The electrics box of an outdoor mower is a folded shell of 2 mm sheet, open at its sides, and this part closes the side that carries the cooling fan. Measured from the box's lower front corner, the floor runs 142 mm back and the rear wall leans out by 6.4 degrees up to a seam at 170 mm. A 3 mm foam seal lies on the seam, and above it comes a 2 mm lid that reaches over this part. Its inner face is level at 248 mm height, bends down by 30 degrees at 87 mm back, and meets the rear wall 163 mm back at 204 mm height. The 80 mm fan sits outside, centred 58 mm back and 131 mm up, with a 76.4 mm throat and screws on a 71.5 mm square. The box holds 21 kg of batteries and hangs by its front wall. Rain and dust are normal. We need 300 a year.

One flat blank can close the shell, hold the fan and stop the lid, so this is laser-cut from 2 mm S235 sheet without a bend. It is welded to the shell's edges. Standing on edge, it also works as a deep web that carries battery weight forward to the front wall.

Below the seam the outline follows the outside of the shell. Just above it, at 172 mm, the rear edge steps in by the lid's 2 mm, so that the lid closes over it and comes to rest on its top edges.

The fan opening is 76.4 mm, the same as the throat, so the sheet doesn't mask the blades. Four 4.5 mm holes on the 71.5 mm square take M4 screws. The bottom and top corners are rounded by 4 mm. Powder coating after welding covers the cut edges.

Steel on steel, the lid would let rain and dust in along the top edges and the rear edge above the step. So a strip of closed-cell foam, 6 mm square, is stuck to the inner face along all these edges after coating, from the seal on the front wall to the seal on the seam. It stands 1.5 mm beyond them until the lid presses it back, by a quarter of its width, and comes to rest on the steel.

With the fan alone, the 76.4 mm opening would be bare to rain and dust. The designer of the fan's fittings is therefore asked for a 3 mm filter on the fan's outer face, and over it a hood of 1 mm sheet, open downward, whose front stands 30 mm off the filter on four sleeves. M4 × 70 screws hold them in the same four holes: hood 1, sleeve 30, filter 3, wire guard 2, fan 25, this sheet 2 and lock nut 5 make 68 mm. The same screws free the filter for cleaning.

The part in build123d (millimetres):

```python
"""Fan end, in side view: x runs forward and y up, in the mower's own coordinates.

The box's lower front corner is at (-352, 228). Heights, named z below, are drawn along y.
"""

import math
from build123d import *

SHEET = 2
BOX_X = -352
BOX_LOW = 228
BOX_FOOT = -494
BOX_LEAN = 6.4
BOX_SEAM = 398
LID_Z = 478
LID_KNEE = -440
LID_SLOPE = 30
SEAL = 3
FAN = (-410, 359)
FAN_SIZE = 80
FAN_PITCH = 71.5
FAN_BORE = 76.4


def cos(degrees):
    return math.cos(math.radians(degrees))


def tan(degrees):
    return math.tan(math.radians(degrees))


def grid(width, depth, x=0, y=0):
    return [(x + i * width / 2, y + j * depth / 2) for i in (-1, 1) for j in (-1, 1)]


def holes(points, diameter, plane=Plane.XY, depth=None):
    """Round holes square to the plane: through, or so deep under it."""
    with BuildSketch(plane, mode=Mode.PRIVATE) as sketch:
        with Locations(*points):
            Circle(diameter / 2)
    extrude(sketch.sketch, depth or 2000, dir=-plane.z_dir, both=not depth, mode=Mode.SUBTRACT)


def rear_wall(z, inset=0):
    """The point (x, z) of the leaning rear wall, so far inside its outer face."""
    return (BOX_FOOT - (z - BOX_LOW) * tan(BOX_LEAN) + inset / cos(BOX_LEAN), z)


def lid_line(inset):
    """Front edge, knee and shoulder of the lid, so far inside its outer face."""
    knee = (LID_KNEE + inset * tan(LID_SLOPE / 2), LID_Z - inset)
    z = (knee[1] - (knee[0] - rear_wall(0, inset)[0]) * tan(LID_SLOPE)) / (1 + tan(LID_SLOPE) * tan(BOX_LEAN))
    return [(BOX_X, LID_Z - inset), knee, rear_wall(z, inset)]


fan = True

# The lid rests on the edges above the seam; a foam strip on the inner face stands 1.5 beyond them until it shuts.
_, knee, shoulder = lid_line(SHEET)
corners = [(BOX_X, BOX_LOW), (BOX_X, LID_Z - SHEET), knee, shoulder, rear_wall(BOX_SEAM + SEAL - 1, SHEET), rear_wall(BOX_SEAM + SEAL - 1), rear_wall(BOX_LOW)]
with BuildPart() as part:
    with BuildSketch() as sketch:
        Polygon(*corners, align=None)
        fillet([v for v in sketch.vertices() if v.Y > BOX_SEAM + 10 or v.Y < BOX_LOW + 1], 4)
    extrude(amount=SHEET)
    with BuildSketch():
        with Locations(FAN):
            Circle(FAN_BORE / 2)
            if not fan:  # not used here: the box's other end lets the air out, and keeps a hub, a ring and four spokes
                for radius, mode in ((28, Mode.SUBTRACT), (24, Mode.ADD), (14, Mode.SUBTRACT)):
                    Circle(radius, mode=mode)
                for turn in (0, 90):
                    Rectangle(FAN_SIZE, 4, rotation=turn, mode=Mode.SUBTRACT)
    extrude(amount=SHEET, mode=Mode.SUBTRACT)
    holes(grid(FAN_PITCH, FAN_PITCH, *FAN), 4.5)  # M4 x 70 screws hold the fan, its filter and its hood

result = part.part
```
